In an optical plug, light must pass between dies on a circuit board and fibres that lie parallel to it.
- Laser and photodiode: 850 nm, 1.25 mm apart, facing up, tops 0.2 mm above the board. With an amplifier die and gold wires they fill 3.4×2.3 mm, reaching 1.4 mm to the laser's side of their midpoint, 2.0 mm to the other side and 2.2 mm forward. The wires rise 0.4 mm.
- Fibres: in a bought ferrule 6.4 wide, 2.5 high and 4 mm long, with two 0.7 mm guide bores 4.6 mm apart. Its last 1 mm is a flange 7 wide and 3 high.
- The fibres in use are also 1.25 mm apart, centred in the ferrule.
- Room: 4.4 mm above the board, which ends 5 mm behind the dies.
- Alignment is done once, before any cable is attached; any ferrule must then fit.
- Dust must be kept off the dies.

One moulding does the whole optical job: lenses over the dies, a 45 degree face that turns the beams, and lenses toward the fibres. I use clear PPSU. With an index near 1.65 it reflects totally beyond 37 degrees, so the 45 degree face needs no coating.

Each lens has a 0.25 mm radius, and so a focal length of 0.25 / 0.65 = 0.38 mm. That distance sets the dies' room at 0.68 mm high, which clears the wires, and puts the fibre ends 0.38 mm from the rear lenses.

Two 0.7 mm pins at 4.6 mm are moulded with those lenses. A gauge ferrule on the pins stands in for the cable during alignment, and later ferrules find the same place. The ferrule is glued on two runners at the sides, away from the lenses.

The block's foot surrounds the dies, so a bead of glue round it shuts out dust. It is 3.9 mm high and ends 4.9 mm behind the dies.

CAD program (CadQuery, mm):

```python
"""Lens block."""

import cadquery as cq

WIDTH = 13.55
DRAFT, CAST_R, PLAY = 1, 0.4, 0.1
DIE_H = 0.2
CHANNEL = 1.25
LENS_R, LENS_RISE, LENS_Y, FOCUS = 0.25, 0.1, 1.6, 0.38  # dies and fibre ends lie at the focus
OPTIC_W, OPTIC_Y, OPTIC_H, BEAM_Z, MIRROR_Z = 6.6, (-3.6, 4.9), 3.9, 2.35, 3.1
DIE_ROOM_Y, DIE_ROOM_H, OPTIC_WALL = (-2.6, 1), DIE_H + FOCUS + LENS_RISE, 1
SOCKET_Y = LENS_Y + LENS_RISE + FOCUS
HOLDER = (6.4, 4, 2.5)
GUIDE_D, GUIDE_PITCH, GUIDE_L = 0.7, 4.6, 1.6  # the MT ferrule's guide pins
RUNNER_X, GLUE = 1.8, 0.1  # the ferrule is glued on two runners, away from the lenses


def drafted(width, y, height):
    """A block over the range y, standing on z = 0, that narrows upwards."""
    return (
        cq.Workplane("XY", origin=(0, sum(y) / 2, 0))
        .rect(width, y[1] - y[0])
        .extrude(height, taper=DRAFT)
    )


def socket_room(end):
    """The ferrule's room: over the runners and between them, up to a face at the lenses' focus, in which they lie recessed"""
    seat = BEAM_Z - HOLDER[2] / 2 - GLUE
    room = cq.Workplane("XY")
    for y, width, z in (
        (SOCKET_Y, OPTIC_W + 1, (seat, OPTIC_H + 0.5)),
        (SOCKET_Y, 2 * RUNNER_X, (0, seat)),
        (LENS_Y, CHANNEL + 4 * LENS_R, (BEAM_Z - 2 * LENS_R, BEAM_Z + 2 * LENS_R)),
    ):
        room = room.union(
            cq.Workplane("XY", origin=(0, y, z[0]))
            .box(width, end - y, z[1] - z[0], centered=(True, False, False))
        )
    return room


front, rear = OPTIC_Y
deck = DIE_ROOM_H + OPTIC_WALL

# Two diagonally opposite corners are rounded
block = (
    drafted(OPTIC_W, OPTIC_Y, OPTIC_H)
    .edges("<(1,1,0) or >(1,1,0)")
    .fillet(CAST_R)
)

# The 45 degree face turns both beams by total reflection
mirror_room = (
    cq.Workplane("YZ")
    .polyline([
        (front, deck),
        (deck - BEAM_Z, deck),
        (MIRROR_Z - BEAM_Z, MIRROR_Z),
        (MIRROR_Z - BEAM_Z + PLAY / 2, OPTIC_H),
        (front, OPTIC_H),
    ])
    .close()
    .extrude(WIDTH, both=True)
)

# A drafted pocket, rounded in all its corners
die_room = (
    drafted(OPTIC_W - 2 * OPTIC_WALL, DIE_ROOM_Y, DIE_ROOM_H)
    .edges("not(<Z)")
    .fillet(CAST_R)
)

block = block.cut(mirror_room).cut(die_room).cut(socket_room(rear))

# Each lens is a sphere sunk into the wall, so that only its cap stands out
sunk = LENS_R - LENS_RISE
lenses = (
    cq.Workplane("XY")
    .pushPoints([
        (side, y, z)
        for side in (-CHANNEL / 2, CHANNEL / 2)
        for y, z in ((0, DIE_ROOM_H + sunk), (LENS_Y - sunk, BEAM_Z))
    ])
    .sphere(LENS_R)
)

guides = (
    cq.Workplane("XZ", origin=(0, SOCKET_Y, BEAM_Z))
    .pushPoints([(-GUIDE_PITCH / 2, 0), (GUIDE_PITCH / 2, 0)])
    .circle(GUIDE_D / 2)
    .extrude(-GUIDE_L)
    .faces(">Y")
    .edges()
    .chamfer(GUIDE_D / 5)
)

result = block.union(lenses).union(guides)
```
